A serving robot's left forearm is a bare aluminium bar, and this part turns it into an arm that also supports the tray. Along the forearm's line, measured from the elbow's axis, the bar is 10 mm thick and 28 mm high, with M4 threads from its inboard side at 80 and 190 mm. The elbow is a drum 80 mm across, its axis 8.5° off square to the line. A hand 48 mm wide and 50 mm high begins at 233 mm. At 122 mm a force sensor, 26 mm across and 0.5 mm thick, lies under the tray's cushion with its top 34.3 mm above the line; up to 55 N presses on it, and its lead and plug go down into the arm. Guests see and touch the surface. 100 a year.

The arm is a tapering oval with bosses inside, one of a kind at 100 a year, so it is sintered in PA12, filled and painted. The wall is 1.8 mm. The section grows to about 58 × 63 mm and shrinks to 48 × 50 mm at the wrist, where it meets the hand flush. Both ends are open, so it slides over the bar from the front.

Two bosses, 13 mm across, reach from the inboard wall to the bar. Their screws sit in 8 mm wells on 3 mm floors, hidden from the guest's side.

The sensor needs a flat seat, which an oval does not offer. A round pad, 28 mm across, rises to 33.8 mm above the line, and about 4 mm of solid nylon under it takes the 55 N. A 9 mm hole in its middle lets the lead and plug through. The elbow end is cut to a cylinder of 81 mm, turned by 8.5°, which leaves 0.5 mm round the drum.

The part in build123d (millimetres):

```python
"""Left forearm cover."""

import math
from bisect import bisect
from itertools import accumulate
from build123d import *

CLEAR = {3: 3.4, 4: 4.5, 5: 5.5, 6: 6.6, 8: 9}
PLUG_WAY_D = 9
SHOULDER_Z = 975
UPPER_L, UPPER_SWING = 235, 23
FORE_L = 233
TOE_IN = 8.5
FORE_ROWS = [(20, 26, 29), (60, 28, 31), (110, 29, 31.5), (180, 26.5, 28), (FORE_L, 24, 25)]
ELBOW_D = 80
COVER_WALL = 1.8
TRAY_Z = 796
CUSHION_T = 3
CUSHION_D = 26
FORE_REST = 122
LINK_T = 10
FORE_SCREWS = (80, 190)
WELL_FLOOR = 3
SENSOR_T = 0.5


def cos(angle):
    return math.cos(math.radians(angle))


def even(rows, count):
    """Rows at even steps, on curves that pass through the given ones and never overshoot them."""
    steps = [math.hypot(b[0] - a[0], max(abs(v - u) for u, v in zip(a[1:3], b[1:3]))) for a, b in zip(rows, rows[1:])]
    rates = [[(v - u) / h for u, v in zip(a, b)] for a, b, h in zip(rows, rows[1:], steps)]
    slopes = [rates[0], *([2 * p * q / (p + q) if p * q > 0 else 0 for p, q in zip(a, b)] for a, b in zip(rates, rates[1:])), rates[-1]]
    run, out = [0, *accumulate(steps)], []
    for i in range(count):
        s = i * run[-1] / (count - 1)
        k = min(bisect(run, s), len(steps)) - 1
        t, h = (s - run[k]) / steps[k], steps[k]
        out.append([(1 + 2 * t) * (1 - t) ** 2 * a + t * (1 - t) ** 2 * h * p + t * t * (3 - 2 * t) * b + t * t * (t - 1) * h * q
                    for a, b, p, q in zip(rows[k], rows[k + 1], slopes[k], slopes[k + 1])])
    return out


def limb(rows, wall=0, count=9):
    """A limb of oval section along -y, through rows (along, half width, half height, rise of the centre)."""
    planes = [(Plane((0, -along, rise[0] if rise else 0), (1, 0, 0), (0, -1, 0)), w - wall, h - wall) for along, w, h, *rise in even(rows, count)]
    return Solid.make_loft([plane * Wire([Edge.make_ellipse(w, h)]) for plane, w, h in planes])


ELBOW_Z = SHOULDER_Z - UPPER_L * cos(UPPER_SWING)
REST_H = TRAY_Z - ELBOW_Z - CUSHION_T


def add_screw_wells(body, alongs, face_x):
    """Counterbored bosses from the inboard wall, which are screwed to the link."""
    with BuildPart() as wells:
        with BuildSketch(Plane.YZ.offset(face_x)), Locations(*[(-along, 0) for along in alongs]):
            Circle(6.5)
        extrude(amount=-50)
        add(body, mode=Mode.INTERSECT)
    add(wells.part)
    drill_wells(alongs, face_x)


def drill_wells(alongs, face_x):
    for along in alongs:
        add(Solid.make_cylinder(CLEAR[4] / 2, 10, Plane((face_x + 1, -along, 0), z_dir=(-1, 0, 0))), mode=Mode.SUBTRACT)
        add(Solid.make_cylinder(4, 50, Plane((face_x - WELL_FLOOR, -along, 0), z_dir=(-1, 0, 0))), mode=Mode.SUBTRACT)


with BuildPart() as cover:
    add(limb(FORE_ROWS))
    with Locations((0, -FORE_REST, REST_H - SENSOR_T)):
        Cylinder(CUSHION_D / 2 + 1, 15, align=(Align.CENTER, Align.CENTER, Align.MAX))
    add(limb(FORE_ROWS, COVER_WALL), mode=Mode.SUBTRACT)
    with Locations((0, -FORE_REST, REST_H)):
        Cylinder(PLUG_WAY_D / 2, 24, mode=Mode.SUBTRACT)  # for the tray sensor's lead and plug
    with Locations(Rot(0, 0, TOE_IN) * Rot(0, 90, 0)):
        Cylinder(ELBOW_D / 2 + 0.5, 100, mode=Mode.SUBTRACT)
    add_screw_wells(limb(FORE_ROWS, COVER_WALL / 2), FORE_SCREWS, -LINK_T / 2)

result = cover.part
```
